This filler keeps the thin plastic skins of a drone's port outer wing from buckling. Datum: the spar's axis; x outboard from the aircraft's centreline, y aft, z up, in mm.

- Rib faces at x 504.2 and 1,498.
- Section NACA 3415, thickened in proportion to the distance from the nose, by 1.6 in all at the trailing edge; nose up 2°, chord 290 - 0.092x, nose 81 - 0.019x ahead of the spar; chord line at z -5.4. Skins 1.0 (upper) and 1.1.
- Square spars on one axis: 22.2 to x 900, 19.05 to x 1,260, 15.9 beyond. A 9.5 round tube at y 81, z -2.6 ends at x 754. The filler comes up from below.
- A servo lead with a 9 mm plug runs at y 54, z -2.4 to x 1,000. The plug is glued into the root rib before the filler goes in, and stands 8 out of the rib's face.
- The aileron's hinge is 34 ahead of the trailing edge, with a web's front face 11 ahead of it.
- From x 1,000 along the hinge, a servo frame fills 12 to 75 outboard, 21 to 80 ahead. Its lead loops 13 inboard.
- 120 a year.

One piece of rigid foam, 993 mm long, fills the bay and supports both skins without intermediate ribs. It is routed from both sides of a slab.

The spar slot opens upward, so the core can be pushed up over the spars. It has three widths to match the tubes, from 22.5 to 16.2 mm, and each has its own floor. Each larger slot runs 5 mm past its tube, because the cutter leaves 5 mm radii that a square tube end would foul. About 3 mm of foam remains under the spars at the thinnest places.

The lead's groove opens upward too and is 10 mm wide, to pass the plug. The plug is already in the root rib and stands 8 mm into the core's way: if the groove opened downward, the foam above it would strike the plug as the core is pushed up. The groove's floor lies 0.5 mm below the plug, and about 5 mm of foam remains under it at the thinnest place. The lead is laid in from above, before the upper skin goes on. The rear edge stops 53.5 mm ahead of the trailing edge, some 8 mm clear of the web.

A notch 95 mm long takes the servo frame with 1 to 2 mm to spare and leaves 31 mm inboard for the loop of lead.

CAD program (CadQuery, mm):

```python
"""Port outer core. The origin lies on the chord line, 5.4 below the spar's axis."""

import math
import cadquery as cq

BOND = 0.15  # epoxy line
PLY = 4
WING_Y, WING_Z, INCIDENCE = -45, 436, 2
ROOT_CHORD, TAPER, ROOT_NOSE, NOSE_SWEEP = 290, 0.092, -81, 0.019
WING_FOIL = (0.15, 0.03)  # thickness and camber
LOWER_SKIN = 1.1
EDGE = 0.8
CENTRE_X = 500
JOINER, TIP_SPAR, OUTER_SPAR, TUBE = (22.225, 1.5), (19.05, 1.4), (15.875, 0.9), (9.525, 0.7)
SPAR_Z, REAR_Y, REAR_Z = 441.4, 36, 438.8
JOINER_TO = 900
TIP_SPAR_TO = 1260
DOWEL_TUBE_END = 754
LAST_RIB_X = 1500
CORE_GAP, CORE_BACK, LEAD_WAY = 0.2, 19.5, 10  # foam cores: to the ribs, ahead of the hinge line, and the width of the lead's groove
LEAD_Y = 9
LEAD_Z = 439
LEAD_D = 9
AILERON_X = 1000
FLAP_CHORD = 34
HORN_X = 26
ROD_L = 58
COVER_X = (-9, 44)
COVER_Y = (-17, 32)
FRAME_W = 5


def cos(degrees):
    return math.cos(math.radians(degrees))


def foil(chord, shape, side, inset=0):
    """One side of a four-digit aerofoil, nose to tail, moved in by inset; an inner line ends where it meets the bond line."""
    outer = []
    for k in range(25):
        s = (1 - math.cos(k * math.pi / 30)) / (1 - math.cos(0.8 * math.pi))
        half = 5 * shape[0] * (0.2969 * s**0.5 - 0.126 * s - 0.3516 * s**2 + 0.2843 * s**3 - 0.1036 * s**4)
        mean = shape[1] * (s * (0.8 - s) / 0.16 if s < 0.4 else (1 - s) * (s + 0.2) / 0.36)
        outer.append((s * chord, (mean + side * half) * chord + side * s * EDGE))
    points = []
    for k, (y, z) in enumerate(outer):
        a, b = outer[max(k - 1, 0)], outer[min(k + 1, 24)]
        along = cq.Vector(b[0] - a[0], b[1] - a[1]).normalized() if k else cq.Vector(0, side)
        points.append((y + side * inset * along.y, z - side * inset * along.x))
    points[0] = (points[0][0], side * BOND / 2)
    if side * points[-1][1] < BOND / 2:
        while side * points[-2][1] < BOND:
            points.pop()
        (y0, z0), (y1, z1) = points[-2:]
        points[-1] = (y0 + (y1 - y0) * (z0 - side * BOND / 2) / (z0 - z1), side * BOND / 2)
    return points


def foil_curve(points):
    return cq.Edge.makeSpline([cq.Vector(0, y, z) for y, z in points], parameters=list(range(len(points))))


def foil_wire(chord, shape, inset=0, drop=0):
    """A whole section across x, its nose at the origin; drop leaves off that many points at the tail."""
    upper, lower = (foil(chord, shape, side, inset)[: 25 - drop] for side in (1, -1))
    curve = foil_curve(upper[:0:-1] + [(upper[0][0], 0)] + lower[1:])
    return cq.Wire.assembleEdges([curve, cq.Edge.makeLine(curve.endPoint(), curve.startPoint())])


def chord_at(x):
    return ROOT_CHORD - TAPER * abs(x)


def nose_at(x):
    return ROOT_NOSE + NOSE_SWEEP * abs(x)


COVER_SIZE = (COVER_X[1] - COVER_X[0], COVER_Y[1] - COVER_Y[0])
HINGE_SWEEP = math.degrees(math.atan(TAPER - NOSE_SWEEP))
HINGE_Y = nose_at(AILERON_X) + chord_at(AILERON_X) - FLAP_CHORD / cos(HINGE_SWEEP)  # the hinge line in the wing's plan, at AILERON_X
ROOT_RIB_X = CENTRE_X + 0.2 + PLY / 2
CORE_SPAN = (ROOT_RIB_X + PLY / 2 + CORE_GAP, LAST_RIB_X - PLY / 2 - CORE_GAP)
CORE_R = 5  # inside corners


def core_section(x):
    """The inside of the skins at x, less the epoxy line."""
    place = cq.Location((0, 0, 0), (1, 0, 0), -INCIDENCE) * cq.Location((x, nose_at(x), 0))
    return foil_wire(chord_at(x), WING_FOIL, LOWER_SKIN + BOND, 1).moved(place)


def core_plan():
    """The core from above, as a thick block. It stops short of the aileron, and is notched for the servo and its lead."""
    start, end = CORE_SPAN
    rear = lambda x: nose_at(x) + chord_at(x) - (FLAP_CHORD + CORE_BACK)
    notch_w = COVER_SIZE[0] + 2 * FRAME_W + 32
    notch = (
        cq.Workplane("XY", origin=(AILERON_X, HINGE_Y, 0))
        .transformed(rotate=(0, 0, -HINGE_SWEEP))
        .center(HORN_X + COVER_X[1] + FRAME_W + 1 - notch_w, COVER_Y[0] - FRAME_W - 2 - ROD_L)
        .box(notch_w, 100, 120, centered=(False, False, True))
        .edges("|Z")
        .fillet(CORE_R)
    )
    return (
        cq.Workplane("XY")
        .polyline([(start, ROOT_NOSE - 20), (end, ROOT_NOSE - 20), (end, rear(end)), (start, rear(start))])
        .close()
        .extrude(50, both=True)
        .cut(notch)
    )


def core_slots():
    """Each slot of the core, open at the top: where it ends, its y and width, and the z of its floor."""
    far = CORE_SPAN[1] + 20
    spar = lambda stock, end, y=WING_Y, z=SPAR_Z: (end, y - WING_Y, stock[0] + 2 * BOND, z - WING_Z - stock[0] / 2 - BOND)
    return [
        spar(JOINER, JOINER_TO + CORE_R),
        spar(TIP_SPAR, TIP_SPAR_TO + CORE_R),
        spar(OUTER_SPAR, far),
        spar(TUBE, DOWEL_TUBE_END + CORE_R, REAR_Y, REAR_Z),
        (AILERON_X, LEAD_Y - WING_Y, LEAD_WAY, LEAD_Z - WING_Z - LEAD_D / 2 - 0.5),  # the lead's plug is in the root rib before the core comes up
    ]


def wing_core():
    """Rigid foam, bonded to both skins and the spars: it keeps the skins from buckling and backs the seam at the nose."""
    start = CORE_SPAN[0] - 20
    core = cq.Workplane(obj=cq.Solid.makeLoft([core_section(x) for x in CORE_SPAN], True))
    core = core.intersect(core_plan())
    for end, y, width, floor in core_slots():
        slot = (
            cq.Workplane("XY", origin=((start + end) / 2, y, floor))
            .box(end - start, width, 40, centered=(True, True, False))
            .edges("|Z")
            .fillet(min(CORE_R, width / 2 - 0.1))
        )
        core = core.cut(slot)
    return core


result = wing_core()
```
